Two of these, face to face, make the sprung pin on which an eyelet with a 6 mm bore hangs in the upper die of a hand press. They sit in a 10 mm bore and reach down through a 6.2 mm hole in its 3 mm floor; a 4 mm ball, pressed from above with about 2 N, must spread them, and they must not fall through. When the die closes, a post pushes their tips back level with the die's face, and there is 6 mm between the floor and the plug above; they carry none of the setting force, and 8,000 are needed a year.

A pair has to match, so both halves come from one pin: turned on a bar's end, slit 1.2 mm wide and parted off. C45, hardened and nickel plated, stands the rubbing of ball and eyelets.

The stem is 5.9 mm across. Spread by the ball it fills the 6.2 mm hole, and a 6 mm eyelet squeezes each half in by 0.1 mm, which gives the friction that holds it. The tip tapers to 5.1 mm over 1.5 mm, so an eyelet pushes on easily.

A 9.6 mm flange rests on the floor and still has room to spread in the 10 mm bore. It is 2.5 mm thick, which leaves 3.5 mm to rise. The tips stand out only 3 mm, so they can go fully back.

The flange's top is hollowed to a 90° cup, 4.8 mm across, whose slopes turn the ball's push into an outward one.

The part in OpenSCAD (millimetres):

```openscad
// Finger. Half of a slit pin, as in the usual gripping die: the ball spreads the pair, and an eyelet hangs on them. They carry no setting load.

$fn = 96;

FLOOR_T = 3;
FINGER_D = 5.9;
FINGER_TIP_D = 5.1;
FINGER_LEAD = 1.5;
FINGER_SLIT = 1.2;
FINGER_OUT = 3;
FINGER_HEAD_D = 9.6;
FINGER_HEAD_T = 2.5;
CUP_D = 4.8;

stem = FINGER_D / 2;
head = FINGER_HEAD_D / 2;
tip = -FLOOR_T - FINGER_OUT;

// A solid of revolution about z, from the corners [radius, z] of its half section.
module turned(corners) {
    rotate_extrude() polygon(corners);
}

module pin() {
    turned([
        [0, tip],
        [FINGER_TIP_D / 2, tip],
        [stem, tip + FINGER_LEAD],
        [stem, 0],
        [head, 0],
        [head, FINGER_HEAD_T],
        [CUP_D / 2, FINGER_HEAD_T],
        [0, FINGER_HEAD_T - CUP_D / 2]
    ]);
}

module other_half() {
    translate([FINGER_SLIT / 2 - FINGER_HEAD_D, -FINGER_HEAD_D, -FINGER_HEAD_D])
        cube([FINGER_HEAD_D, 2 * FINGER_HEAD_D, 2 * FINGER_HEAD_D]);
}

module finger() {
    difference() {
        pin();
        other_half();
    }
}

finger();
```
